- Two of these, facing each other, join a robot's ankle pitch servo to its roll axis. The axes cross; that point is the datum.
- Pitch servo: 48 mm over its side faces, reaching 64 mm below the datum. Each face has M3 threads 21 mm fore and aft, 20 and 58 mm down.
- Front neighbour: the roll servo's 28 mm disc, its face 29.66 mm from the datum, with six M3 threads on a 22 mm circle, a 10 mm pilot and a 3 mm pin hole 11 mm below the axis. The disc's far end is capped, so nothing can back it while a pin is pressed in.
- Rear neighbour: a stub axle with the same pilot and circle, but only three M3 threads and no pin hole, so the rear fork gets no pin.
- The foot's top, 75.65 mm below the datum, rolls 23 degrees either way.
- A lead comes in from behind, beside the roll axis.
- Torque: 20.6 N m in roll.
- 160 a year.

One shape has to serve front and rear, so I make it a short U, laser-cut and folded from 2.66 mm 5052, a sheet that bends well. Its cheeks stand 48.4 mm apart, which leaves 0.2 mm to each side of the servo, and the screws draw them home. The cheeks' screw holes end only 1.3 mm from the bend, and folding would pull them oval, so they are drilled after it.

At stall the cheeks share 20.6 N m over about 51 mm, or 400 N each, through two screws a side. The back carries the disc's six holes and its pilot hole. The pin's hole is reamed 0.02 mm under size, so the pin is pressed in here and only slips into the disc.

From 8 mm below the axis upward the back shrinks to a round tab of 29 mm, and the lead passes beside it. The fork ends 64 mm below the axis. With 23 degrees of roll its lower corner sinks to 69.4 mm, 6 mm clear of the foot.

The model, in OpenSCAD:

```openscad
// Ankle fork.

$fn = 96;
eps = 0.01;

LEG_SHEET = 2.66;
BEND_RADIUS = 3;
CLEARANCE = 3.4;
FORK_PLAY = 0.2;  // between a servo and each cheek of a folded bracket; the screws draw the cheeks home
DOWEL = 3;
// on a reamed hole that holds a pin, and on one that slips over a pin or pilot
TIGHT = -0.02;
EASY = 0.03;

// the servo
HALF = 24;
TAIL = 64;
CIRCLE = 22;
PILOT = 10;
FACE_HOLES = [[21, -20], [21, -58]];

FORK_FRONT = 12;
FORK_IN = 27;
FORK_OUT = FORK_IN + LEG_SHEET;
// an ankle fork's back is cut away beside its round tab, where the lead comes in
FORK_TOP = 14;
FORK_TAB = 29;
FORK_SHOULDER = -8;
FORK_NOTCH = 22;
FORK_WINDOW = [0, -36, 26, 30, 5];

// Places a profile drawn in y and z, and extrudes it to both sides along x.
module across(width) {
    rotate([90, 0, 90])
        linear_extrude(width, center = true)
            children();
}

// Rounded window: x, y, width, height, radius.
module window(w) {
    translate([w[0], w[1]])
        offset(r = w[4])
            square([w[2] - 2 * w[4], w[3] - 2 * w[4]], center = true);
}

// One face of the bent sheet, filled, at a radius about the bends' centres.
module bend(radius, tips) {
    x = HALF + FORK_PLAY - BEND_RADIUS;
    hull() {
        for (s = [-1, 1])
            translate([s * x, FORK_IN - BEND_RADIUS])
                circle(radius);
        translate([-x - radius, tips])
            square([2 * (x + radius), 1]);
    }
}

// The section of a U that opens toward -y, with play on the servo.
module channel() {
    difference() {
        bend(BEND_RADIUS + LEG_SHEET, FORK_FRONT - 2);
        bend(BEND_RADIUS, FORK_FRONT - 4);
    }
}

// The cheeks' outline, in y and z.
module cheek() {
    hull() {
        translate([FORK_FRONT + 6, FORK_TOP - 6])
            circle(6);
        translate([FORK_FRONT + 4, -TAIL + 4])
            circle(4);
        translate([39, -TAIL])
            square([1, TAIL + FORK_TOP]);
    }
}

// The openings in the back, in x and z.
module back_holes() {
    for (a = [0:60:300])
        rotate(a)
            translate([CIRCLE / 2, 0])
                circle(d = CLEARANCE);
    window(FORK_WINDOW);
    // One dowel clocks a link to its encoder's zero.
    translate([0, -CIRCLE / 2])
        circle(d = DOWEL + TIGHT);
    circle(d = PILOT + EASY);
}

// What is cut away beside the tab, in x and z.
module corners() {
    offset(r = 3)
        offset(delta = -3)
            difference() {
                translate([-40, FORK_SHOULDER])
                    square([80, 40]);
                circle(d = FORK_TAB);
            }
}

module notches() {
    intersection() {
        translate([0, 40, 0])
            rotate([90, 0, 0])
                linear_extrude(40)
                    corners();
        across(100)
            hull() {
                translate([FORK_NOTCH + 2, FORK_SHOULDER + 2])
                    circle(2);
                translate([FORK_NOTCH, 39])
                    square([19, 1]);
                translate([40, FORK_SHOULDER])
                    square([1, 48]);
            }
    }
}

difference() {
    // A U round a hanging pitch servo, its back on the roll axis.
    intersection() {
        linear_extrude(200, center = true)
            channel();
        across(100)
            cheek();
    }

    translate([0, FORK_OUT + eps, 0])
        rotate([90, 0, 0])
            linear_extrude(LEG_SHEET + 2 * eps)
                back_holes();

    notches();

    // Holes through both cheeks.
    across(2 * (HALF + FORK_PLAY + LEG_SHEET + eps))
        for (p = FACE_HOLES)
            translate(p)
                circle(d = CLEARANCE);
}
```
